The cooking pot of a toy kitchen set, without its lid and handles, which are made separately. Sizes in mm from its axis and underside.
- The lid is 86 across and rests on the rim. A spigot under it, 62 across, reaches 6 down into the pot.
- Two handles sit opposite each other, centred at a height of 34. Each is a flat piece 34 wide, 8 thick and 28 long, and its square inner end lies 33.5 from the axis. They are glued in.
- A child may pull a handle with 90 N, 20 out from the pot.
- The pot stands on a rack with slots 9.5 wide, 29 apart. With the 20 mm lid on, it passes under an edge 92 above the rack.
- Safe for three-year-olds; 5,000 a year.

Handles that stand a 90 N pull need depth, and that sets the wall. The pot is turned from beech with an 11 mm wall. Each handle sits nearly 9 mm deep at its middle, and 5 at its edges, in a closed mortise, and about 2 mm of wood remains behind it. An 8 mm wall would break through to the inside.

The mortises are 34.2 × 8.1 mm, which leaves room for glue, with corners of 1.6 mm radius for the cutter. Their top edge is 8 mm below the rim, so the wood above them stays strong.

The outside widens from 80 mm at the foot to 86 at the rim, where it meets the lid's edge. The mouth is 64 mm, an easy fit for the 62 mm spigot. The hollow is tapered and open, so a tool reaches all of it, and the floor is 6 mm thick.

At 46 mm high, with the lid on it stands 66, well below the 92. The foot spans several slots, so the pot doesn't rock. It is painted, with rounded rims.

The model, in CadQuery:

```python
"""Pot."""

import cadquery as cq

GLUE = 0.1
SMALL_R = 1
POT_D = 86
POT_FOOT_D = 80
POT_H = 46
POT_WALL = 11
LUG_W = 34
LUG_T = 8
LUG_SEAT = 33.5
LUG_Z = 34
MORTISE_R = 1.6
CUP_FLOOR, CUP_R = 6, 3


def turned(*corners):
    """A round piece about z from the corners (r, z) or (r, z, fillet) of its half section."""
    points = [c[:2] for c in corners]
    section = cq.Sketch().polygon(points + points[:1])
    for r, z, radius in (c for c in corners if len(c) == 3):
        section = section.reset().vertices(cq.selectors.NearestToPointSelector((r, z, 0))).fillet(radius)
    return cq.Workplane("XZ").placeSketch(section.reset()).revolve(360, (0, 0, 0), (0, 1, 0))


def make_cup(d, foot_d, height, wall):
    return turned((0, 0), (foot_d / 2, 0, CUP_R), (d / 2, height, SMALL_R), (d / 2 - wall, height, SMALL_R),
                  (foot_d / 2 - wall + (d - foot_d) / 2 * CUP_FLOOR / height, CUP_FLOOR, CUP_R), (0, CUP_FLOOR))


def mortise(length, width):
    """The outline of the hole for a handle of that section with rounded edges."""
    return cq.Sketch().rect(length + 2 * GLUE, width + GLUE).vertices().fillet(MORTISE_R).reset()


pot = make_cup(POT_D, POT_FOOT_D, POT_H, POT_WALL)
for s in (-1, 1):
    pot = pot.cut(
        cq.Workplane("YZ", origin=(s * LUG_SEAT, 0, LUG_Z))
        .placeSketch(mortise(LUG_W, LUG_T))
        .extrude(s * POT_WALL)
    )

result = pot
```
